This plate is the floor of a serving robot's base. Datum: the robot's axis; x left, y back, mm.

- Four pillars at (±110, ±115), M8 screws from below.
- Castors underneath at (±100, −200) and (±165, 152), M6 on 48 squares.
- Six hanging posts, M6, on a 528 circle, the first at 30°.
- Two drives, M5 from below at (±167.5, ±97) and (±234, ±50). Each drops out whole: motor |x| 26 to 155, 80 wide; carrier and wheel |x| 155 to 216, 166 long.
- Battery bracket: M5 at (±60, 90).
- Strip sensor: M4 at (±25, −200); its cable needs a 20 grommet hole at (0, −176).
- Card reader, 86 × 66, below (0, −112): M4 at y −70 and −154; no metal over its aerial.

The cover around it is 563 across inside. The front castors together push up 219 N, 177 ahead of the axis. Mopped floors. 200 a year.

Everything bolts to one flat piece, so I laser-cut it from 6.35 mm S235, tap it and powder coat it against mop water. That thickness gives an M6 screw about one diameter of thread, so nothing underneath needs a nut.

A 552 mm disc leaves 5.5 mm to the cover and keeps 9 mm of steel outside the post threads.

The drives set the openings. The motor slots are 92 mm wide, 6 mm clear on each side. The wheel bays run from x 151 to 222 and are 174 mm long, 4 mm clear at each end. Between the motors stays a 40 mm spine, and outside each wheel a 54 mm edge.

That line is stressed the most: 148 mm of steel. If it took the front castors' whole moment alone, the stress would be 219 × 177 / (148 × 6.35² / 6) = 39 MPa, a sixth of yield.

An 80 × 60 mm window clears the card reader's aerial. The drives' openings have 4 mm corners.

The part in build123d (millimetres):

```python
"""Chassis plate."""

import math
from build123d import *

UP = (Align.CENTER, Align.CENTER, Align.MIN)
SIDES = (1, -1)  # left, right
CLEAR = {3: 3.4, 4: 4.5, 5: 5.5, 6: 6.6, 8: 9}  # clearance holes of metric screws, by size
HEAVY_T = 6.35
GROMMET_HOLE = 20
CASTOR_HOLES = 48
FRONT_CASTOR = (100, -200)
REAR_CASTOR = (165, 152)
CHASSIS_D = 552
DRIVE_SLOT, DRIVE_BAY, CHASSIS_SPINE, SLOT_R = 92, (151, 222, 174), 40, 4  # openings for each motor, and for its carrier and wheel (from x, to x, long): a drive comes out downward, as one
POST_R = 264
PILLAR_X = 110
PILLAR_Y = 115
TRACK = 400
CARRIER_X = 155
CARRIER_T = 25
ROD_X = CARRIER_X + CARRIER_T / 2
CRADLE_SCREWS = [(ROD_X, 97), (234, 50)]
BATTERY = (144, 136, 105)
BATTERY_Y = 180
HEEL_SCREWS = (120, 22)
BATTERY_FRONT = BATTERY_Y - BATTERY[1] / 2
BRACKET_SCREWS = 50
BRACKET_SCREW_Y = -200
READER_Y = -112
READER_SCREWS = 84
READER_WINDOW = (80, 60, 8)
STRIP_HOLE = (0, -176)


def sin(degrees):
    return math.sin(math.radians(degrees))


def cos(degrees):
    return math.cos(math.radians(degrees))


def grid(dx, dy, x=0, y=0):
    """The four corners of a rectangle about (x, y)."""
    return [(x + i * dx / 2, y + j * dy / 2) for j in (-1, 1) for i in SIDES]


def ring(d, count, start, x=0, y=0):
    return [(x + d / 2 * cos(start + 360 * k / count), y + d / 2 * sin(start + 360 * k / count)) for k in range(count)]


CASTORS, PILLARS = [(s * x, y) for x, y in (FRONT_CASTOR, REAR_CASTOR) for s in SIDES], grid(2 * PILLAR_X, 2 * PILLAR_Y)
CRADLE_HOLES = [(s * x, way * y) for s in SIDES for x, y in CRADLE_SCREWS for way in SIDES]
CASTOR_SCREWS = [p for x, y in CASTORS for p in grid(CASTOR_HOLES, CASTOR_HOLES, x, y)]
POSTS = ring(2 * POST_R, 6, 30)
HEEL_HOLES = [(s * HEEL_SCREWS[0] / 2, BATTERY_FRONT - HEEL_SCREWS[1]) for s in SIDES]
BRACKET_HOLES, READER_HOLES = [(s * BRACKET_SCREWS / 2, BRACKET_SCREW_Y) for s in SIDES], [(0, READER_Y + s * READER_SCREWS / 2) for s in SIDES]


def holes(size, points):
    with Locations(*points):
        Hole(size / 2)


with BuildPart() as plate:
    Cylinder(CHASSIS_D / 2, HEAVY_T, align=UP)
    with BuildSketch() as openings:
        Rectangle(TRACK, DRIVE_SLOT)
        Rectangle(CHASSIS_SPINE, DRIVE_SLOT, mode=Mode.SUBTRACT)
        with GridLocations(DRIVE_BAY[0] + DRIVE_BAY[1], 0, 2, 1):
            Rectangle(DRIVE_BAY[1] - DRIVE_BAY[0], DRIVE_BAY[2])
        fillet(openings.vertices(), SLOT_R)
        with Locations((0, READER_Y)):  # keeps steel away from the card reader's aerial
            RectangleRounded(*READER_WINDOW)
    extrude(amount=HEAVY_T, mode=Mode.SUBTRACT)
    holes(CLEAR[8], PILLARS)
    holes(GROMMET_HOLE, [STRIP_HOLE])
    holes(6, CASTOR_SCREWS + POSTS)
    holes(5, HEEL_HOLES + CRADLE_HOLES)
    holes(4, BRACKET_HOLES + READER_HOLES)

result = plate.part
```
